This plate is the floor of a ceiling carriage, and a swivelling stand of about 550 kg hangs from it with a moment of 5 kN m and up to 1,200 N m of drive torque. Measured from the swivel axis, a bearing ring of 380 mm outside diameter lies on top with sixteen M12 screws on a 350 mm circle, a turning hub of 270 mm passes through from below, and two upright roller beams, 20 mm thick and 1,380 mm long at the foot, stand with their outer faces at y = ±394 mm. Also on top are the feet of the swivel drive, within x 200 to 272 and y ±146, and of the travel drive, within x 254 to 546 and y −360 to −288; covers fasten below at y = ±400 and a shell leaves 1,440 × 850 mm; 150 a year.

The ring needs a flat, thick seat and the beams a wide base, so I use one S355 plate, 1,400 × 820 × 20 mm, laser-cut and welded to the beams. Welding pulls it out of flat. The ring's recess, 380.2 mm wide and 3 mm deep, is therefore milled afterwards; it also centres the ring.

Under the recess 17 mm remain, which gives the M12 screws 1.4 diameters of thread. The central hole is 304 mm, so the 270 mm hub turns with 17 mm of air all round.

Two windows of 340 × 490 mm take out about 52 kg. They start 310 mm from the axis, beyond the swivel drive's foot, and stop at y = −230, clear of the travel drive. Their corners have a radius of 40 mm to keep stress low. The remaining metal ties the ring to both beams.

Only the beams are welded on; without threads, neither the ring, the drives nor the covers could be bolted to the plate. It therefore has sixteen M12 threads through the recess's floor on the 350 mm circle, the first 11.25° from the x axis; eight M8 threads through the plate for the drives' feet, at x 216 and 256, y ±132, and at x 268 and 532, y −344.4 and −304.4; and twelve M5 threads for the covers, 11 mm deep from below, at x ±90, ±380 and ±660, y ±400.

The model, in build123d:

```python
"""Carriage plate. The origin lies on the swivel axis at floor level, and z points up."""

from collections import defaultdict, namedtuple
from build123d import *

SKIN = 3
CARRIAGE_Z = 2436
DECK_L, DECK_W, DECK_T = 1400, 820, 20
DECK_Z = CARRIAGE_Z + SKIN + DECK_T  # its upper face
Ring = namedtuple("Ring", "bore od width inner outer count thread")
SWIVEL_RING = Ring(210, 380, 40, 240, 350, 16, 12)
RING_SEAT, SEAT_PLAY = 3, 0.2  # depth of the milled recess that carries and centres a ring, and the play of a milled recess or pilot
Z = Vector(0, 0, 1)
SIDES = (-1, 1)


def facing(at, z, x=None):
    return Location(Plane(Vector(at), x_dir=x, z_dir=z))


Hole = namedtuple("Hole", "at way d depth tap tap_depth cone")
HOLES = defaultdict(list)
CUT = Mode.SUBTRACT
LOW = (Align.CENTER, Align.CENTER, Align.MIN)


def about(size):
    return -size / 2, size / 2


def rod(at, way, d, length, mode=Mode.ADD):
    with Locations(facing(at, way)):
        Cylinder(d / 2, length, align=LOW, mode=mode)


def outline(*points, windows=(), holes=()):
    """A closed outline; a point's third value rounds it. windows: (x0, x1, y0, y1, r), holes: (x, y, d)."""
    area = sum(a[0] * b[1] - b[0] * a[1] for a, b in zip(points, points[1:] + points[:1]))
    with BuildSketch() as sketch:
        Polygon(*[p[:2] for p in (points if area > 0 else points[::-1])], align=None)
        for p in points:
            if len(p) > 2 and p[2]:
                fillet(sketch.vertices().sort_by_distance((*p[:2], 0))[0], p[2])
        for x0, x1, y0, y1, r in windows:
            with Locations(((x0 + x1) / 2, (y0 + y1) / 2)):
                RectangleRounded(abs(x1 - x0), abs(y1 - y0), r, mode=CUT)
        for x, y, d in holes:
            with Locations((x, y)):
                Circle(d / 2, mode=CUT)
    return sketch.sketch


def oblong(x, y, r=0, **openings):
    return outline((x[0], y[0], r), (x[1], y[0], r), (x[1], y[1], r), (x[0], y[1], r), **openings)


def drill(name, mode=CUT):
    """Cuts the holes that HOLES lists for this piece. Threads are plain, at their major diameter."""
    cutters = []
    for h in HOLES[name]:
        tip, mouth = 0.3 * h.d, h.tap / 2 or h.d / 2
        if h.depth < 0:  # a counterbore
            profile = [(0, -1), (mouth, -1), (mouth, -h.depth), (0, -h.depth)]
        else:
            thread = [(mouth, h.tap_depth), (h.d / 2, h.tap_depth)] if h.tap else []
            lip = [(h.cone / 2, -1), (h.cone / 2, 0), (mouth, h.cone / 2 - mouth)] if h.cone else [(mouth, -1)]
            profile = [(0, -1), *lip, *thread, (h.d / 2, h.depth - tip), (0, h.depth)]
        cutters.append(facing(h.at, h.way) * Solid.revolve(Face(Wire.make_polygon([(r, 0, z) for r, z in profile])), 360, Axis.Z))
    for batch in ([c for c, h in zip(cutters, HOLES[name]) if (h.depth < 0) == sunk] for sunk in (False, True)):
        if batch:
            add(batch, mode=mode)


def rod_of(at, way, d, length):
    with BuildPart() as part:
        rod(at, way, d, length)
    return part.part


DECK_BORE = SWIVEL_RING.outer - 46


def deck_plan():
    windows = [(s * 310, s * (DECK_L / 2 - 50), -230, 260, 40) for s in SIDES]
    return oblong(about(DECK_L), about(DECK_W), 20, windows=windows, holes=[(0, 0, DECK_BORE)])


name = "Carriage plate"
sketch = deck_plan()
t = DECK_T
plane = Plane.XY.offset(DECK_Z - DECK_T)
centred = False
seats = [rod_of((0, 0, DECK_Z), -Z, SWIVEL_RING.od + SEAT_PLAY, RING_SEAT)]

# Where the screws of the ring, the two drives' feet and the covers enter the plate
ring_screws = [(Rot(0, 0, (k + 0.5) * 360 / SWIVEL_RING.count) * Pos(SWIVEL_RING.outer / 2, 0, DECK_Z - RING_SEAT)).position for k in range(SWIVEL_RING.count)]
drive_screws = [(x, y, DECK_Z) for xs, ys in (((216, 256), (-132, 132)), ((268, 532), (-344.4, -304.4))) for x in xs for y in ys]
cover_screws = [(i * x, j * (DECK_W / 2 - 10), DECK_Z - DECK_T) for x in (90, 380, 660) for i in SIDES for j in SIDES]
HOLES[name] = [
    *[Hole(at, -Z, 10.25, 28, SWIVEL_RING.thread, 21, 0) for at in ring_screws],  # M12, right through
    *[Hole(at, -Z, 6.75, 28, 8, 23, 0) for at in drive_screws],  # M8, right through
    *[Hole(at, Z, 4.2, 15, 5, 11, 0) for at in cover_screws],  # M5, blind, from below
]

with BuildPart() as part:
    extrude(plane.offset(-t / 2 * centred) * sketch, t, dir=plane.z_dir)
    for seat in seats:
        add(seat, mode=CUT)
    drill(name)

result = part.part
```
